- Sits under the deck of a lifting robot and passes 6 kN from deck to lift. With the payload off the middle, one side takes 3.9 kN.
- Datum: the robot's centre; x across, y rearward.
- Four roller tracks carry it from below, centred at (±138, −144) and (±138, 156).
- Four guide posts, 20 mm, end under it at (±66.5, −72) and (±118, 216).
- The deck is fixed at (±112, −165), (±112, 10) and (±112, 175), and must come off from above.
- Guide screws below it, at (±66.5, −96), (±66.5, −48), (±94, 216) and (±142, 216), are tightened last, through this part.
- Height with the lift down: 9 mm, between the bearing blocks and the deck.
- A housing round it leaves ±151 in x.
- 800 a year.

Nine millimetres of height rules out any section or rib, so the frame is one flat 8 mm plate, laser-cut, 296 × 418 mm.

The side bars work hardest. Without help from the deck, 3.9 kN spread over the 300 mm between tracks bends one with 3900 × 0.3 / 8 = 146 N m. At the tapped hole in its middle the 52 mm bar has 44 mm left, which gives about 310 MPa. S355 holds that and S235 would not.

Two windows take out some 3.6 kg. The crossbar between them carries the front guide posts, and the front guide screws are reached through the windows. For the rear ones there is a 10 mm hole and an open notch on each side.

Tracks and posts are held by countersunk M6 and M8 screws, flush under the deck. The deck screws into six M8 threads.

The model, in OpenSCAD:

```openscad
// Lift frame.

$fn = 96;
eps = 0.01;

DECK_SCREWS = [for (s = [1, -1], y = [-165, 10, 175]) [s * 112, y]];
SLOT_OUT = 148;
SHAFT_YS = [-200, 100];
TRACK_X = 132;
TRACK_T = 12;
TRACK_SCREWS = 36;
TRACK_Y = 56; // from a shaft to the middle of its track's slot
CARRIAGE_T = 8;
GUIDES = [for (s = [1, -1], p = [[66.5, -72], [118, 216]]) [s * p[0], p[1]]];
GUIDE_SCREWS = 48;
CLEAR = [[3, 3.4], [4, 4.5], [5, 5.5], [6, 6.6], [8, 9]];

TRACK_HOLES = [
    for (y = SHAFT_YS, s = [1, -1], k = [-1, 1])
        [s * (TRACK_X + TRACK_T / 2), y + TRACK_Y + k * TRACK_SCREWS / 2]
];

// Through holes for ISO 10642 heads that lie flush with the face at z = top.
module sunk_holes(places, m, top) {
    for (p = places) translate(p) {
        translate([0, 0, -eps])
            cylinder(d = lookup(m, CLEAR), h = top + 2 * eps);
        translate([0, 0, top - 0.62 * m])
            cylinder(r1 = m / 2, r2 = 1.12 * m + eps, h = 0.62 * m + eps);
    }
}

module rounded(x0, x1, y0, y1, r = 3) {
    translate([(x0 + x1) / 2, (y0 + y1) / 2])
        offset(r = r)
            square([abs(x1 - x0) - 2 * r, abs(y1 - y0) - 2 * r], center = true);
}

module circles(places, d) {
    for (p = places) translate(p) circle(d = d);
}

module frame_outline() {
    x = GUIDES[1][0];
    y = GUIDES[1][1];
    difference() {
        rounded(-SLOT_OUT, SLOT_OUT, -182, 236, 16);
        rounded(-96, 96, -146, GUIDES[0][1] - 19, 12);
        rounded(-96, 96, GUIDES[0][1] + 19, 196, 20);
        // the rear guides' screws are tightened last, through a hole and a notch
        for (s = [1, -1]) {
            circles([[s * (x - GUIDE_SCREWS / 2), y]], 10);
            rounded(s * (x + GUIDE_SCREWS / 2 - 5), s * 2 * x, y - 5, y + 5, 4.5);
        }
        circles(DECK_SCREWS, 8);
    }
}

module frame() {
    difference() {
        linear_extrude(CARRIAGE_T) frame_outline();
        sunk_holes(TRACK_HOLES, 6, CARRIAGE_T);
        sunk_holes(GUIDES, 8, CARRIAGE_T);
    }
}

frame();
```
